Robot fingers of hard printed nylon need a gripping surface at their tips.

Datum: the finger's tip.

- The finger's inner face is flat for 32 mm back from the tip. It is 8 mm high at the tip and widens evenly to 14.7 mm at the far end.
- With the hand shut, the two fingers' flats stand 3 mm apart, and the gripping surfaces should just meet.
- Each finger presses with 31 N steadily and 62 N at peak.
- Two fingers must hold a 1.5 kg object by friction alone.
- Objects: tools, bottles, boxes, sometimes with a trace of oil.
- It wears, so a lab will replace it.
- Four a robot, 400 a year.

Holding 14.7 N between two surfaces pressed at 31 N takes a friction of 14.7 / 62 = 0.24. Bare nylon is marginal there; rubber on a dry object gives at least twice that, and an oily one is to be tested. NBR also stands the oil.

The 3 mm between the closed fingers is shared equally, so each pad is 1.5 mm thick. It covers the flat from the tip to 30 mm back and follows the finger's taper edge to edge, from 8 to 14.3 mm high, so nothing hangs over to peel. The last 2 mm of the flat stay bare. Corners are rounded by 1 mm, since sharp ones lift first.

The area is about 335 mm², so on a flat object even 62 N presses with under 0.2 MPa, which is mild for rubber. An upright bottle touches only a strip: if that is 5 mm wide and 11 mm high, 62 N presses with about 1.1 MPa, which rubber still stands. It is laser cut from sheet and glued on. A worn pad is scraped off and a new one stuck in its place.

CAD program (CadQuery, mm):

```python
"""Finger pad. The finger's tip is at x = 148, and the finger runs back from it toward -x; the pad grips at y = 0 and is glued at y = 1.5."""

import cadquery as cq

CARRIER_X = (75, 79)
FINGER_H = (20, 8)
FINGER_TIP = 148
PAD_FROM = 118
PAD_T = 1.5


def finger_half_height(x):
    return (FINGER_H[1] + (FINGER_H[0] - FINGER_H[1]) * (FINGER_TIP - x) / (FINGER_TIP - CARRIER_X[1] - 12)) / 2


result = (
    cq.Workplane("XZ")
    .polyline([(x, s * finger_half_height(x)) for x, s in ((PAD_FROM, 1), (PAD_FROM, -1), (FINGER_TIP, -1), (FINGER_TIP, 1))])
    .close()
    .extrude(-PAD_T)
    .edges("|Y")
    .fillet(1)
)
```
